The fastest wheel in a micro servo's gearbox takes the motor's motion, at up to 5,900 rpm when it runs free and 4.6 mN m when it stalls. It should be quiet, since three servos run side by side.

Take the wheel's underside on its axis as zero. The motor pinion stands 5.5 mm away: 9 teeth, module 0.2, 20 degrees, profile shift +0.4, teeth from below zero to 1.35 mm up. The ratio is 46:9. The wheel sits on a bronze pinion of 12 teeth, module 0.2, shift +0.4, whose teeth are turned down to 2.48 mm across over the lowest 0.8 mm; the two must turn as one. A fixed bush 2.2 mm across stands 6.0 mm from the axis, opposite the motor. A floor lies 0.15 mm below, and another wheel turns 1.05 mm above zero. Greased, 0 to 45 °C. We need 30,000 a year.

Quiet running at a light load points to acetal. The tooth force at stall is 4.6 / 4.6 = 1 N. Shifted and thinned as below, a tooth is 0.45 mm high and 0.32 mm thick at its root, so on a 0.8 mm face the force at its tip bends it with 6 x 1 x 0.45 / (0.8 x 0.32²) = 33 MPa. Acetal yields at about 50 MPa at 45 °C, so a moulded wheel is strong enough.

It has 46 teeth at module 0.2. A profile shift of -0.4 matches the pinion's and brings the outside down to 9.44 mm, which passes the fixed bush by 0.18 mm. The teeth are thinned by 0.05 mm, because the wheel grows when it is pressed on and again when it is warm.

The bore is serrated to take the pinion's twelve tooth stubs. It is 2.40 mm across their tips, so it grips by 0.08 mm, and stays clear of their flanks. The serrations carry the torque, so the grip needn't.

The gate would leave a stub on the underside, only 0.15 mm from the floor. I put it in a pocket 1.6 mm across and 0.3 mm deep.

The model, in build123d:

```python
"""First wheel. The fast wheel, in acetal to run quietly. Its serrated bore is tight on the tips of its pinion's stubs and clear of their flanks."""

import math
from build123d import *

FIRST_WHEEL = (0.2, 46)
FINE_PINION = (0.2, 12)
PRESSURE_ANGLE, SHIFT, BACKLASH = 20, 0.4, 0.02  # pinions are shifted out, wheels in
ACETAL_BACKLASH = 0.05  # the first wheel grows on its pinion and with heat
FIRST_FACE = 0.8
EDGE = 0.1
LIGHT_R = 2.9
GATE_POCKET_D, GATE_POCKET_H, GATE_POCKET_DRAFT = 1.6, 0.3, 30  # under the first wheel
UNDER_Z = (Align.CENTER, Align.CENTER, Align.MAX)


def polar(r, angle):
    return r * math.cos(angle), r * math.sin(angle)


def pitch_radius(gear):
    module, teeth = gear
    return module * teeth / 2


def tip_radius(gear, shift):
    return pitch_radius(gear) + gear[0] * (1 + shift)


def gear_outline(gear, shift, backlash=BACKLASH, sink=0):
    """Involute teeth, one of them centred on +x. sink lowers tips and roots along the same flanks."""
    module, teeth = gear
    pressure = math.radians(PRESSURE_ANGLE)
    base, tip = pitch_radius(gear) * math.cos(pressure), tip_radius(gear, shift) - sink
    root = tip - 2.25 * module
    involute = lambda a: math.tan(a) - a
    at_pitch = (math.pi / 2 + 2 * shift * math.tan(pressure) - backlash / module) / teeth
    half = lambda r: at_pitch + involute(pressure) - involute(math.acos(min(base / r, 1)))
    radii = (root, (root + tip) / 2, tip)
    with BuildSketch() as outline:
        with BuildLine():
            for k in range(teeth):
                mid, next_mid = (2 * math.pi * n / teeth for n in (k, k + 1))
                rising, falling = ([polar(r, mid + side * half(r)) for r in radii] for side in (-1, 1))
                ThreePointArc(*rising)
                Line(rising[-1], falling[-1])
                ThreePointArc(*reversed(falling))
                Line(falling[0], polar(root, next_mid - half(root)))
        make_face()
    return outline.sketch


def wheel_outline(gear, backlash=BACKLASH):
    """A wheel's teeth, with a gap centred on -x."""
    teeth = gear[1]
    return gear_outline(gear, -SHIFT, backlash).rotate(Axis.Z, 0 if teeth % 2 else 180 / teeth)


seat = pitch_radius(FINE_PINION)
with BuildPart() as wheel:
    extrude(wheel_outline(FIRST_WHEEL, ACETAL_BACKLASH), FIRST_FACE)
    with BuildSketch():
        add(gear_outline(FINE_PINION, SHIFT, -BACKLASH))
        Circle(seat, mode=Mode.INTERSECT)
    extrude(amount=FIRST_FACE, mode=Mode.SUBTRACT)
    with Locations((0, 0, FIRST_FACE)):
        Cone(seat / 2, seat + EDGE, seat / 4, align=UNDER_Z, mode=Mode.SUBTRACT)
    # Pocket that keeps the gate's vestige off the floor below
    with BuildSketch():
        with Locations((LIGHT_R, 0)):
            Circle(GATE_POCKET_D / 2)
    extrude(amount=GATE_POCKET_H, taper=GATE_POCKET_DRAFT, mode=Mode.SUBTRACT)

result = wheel.part
```
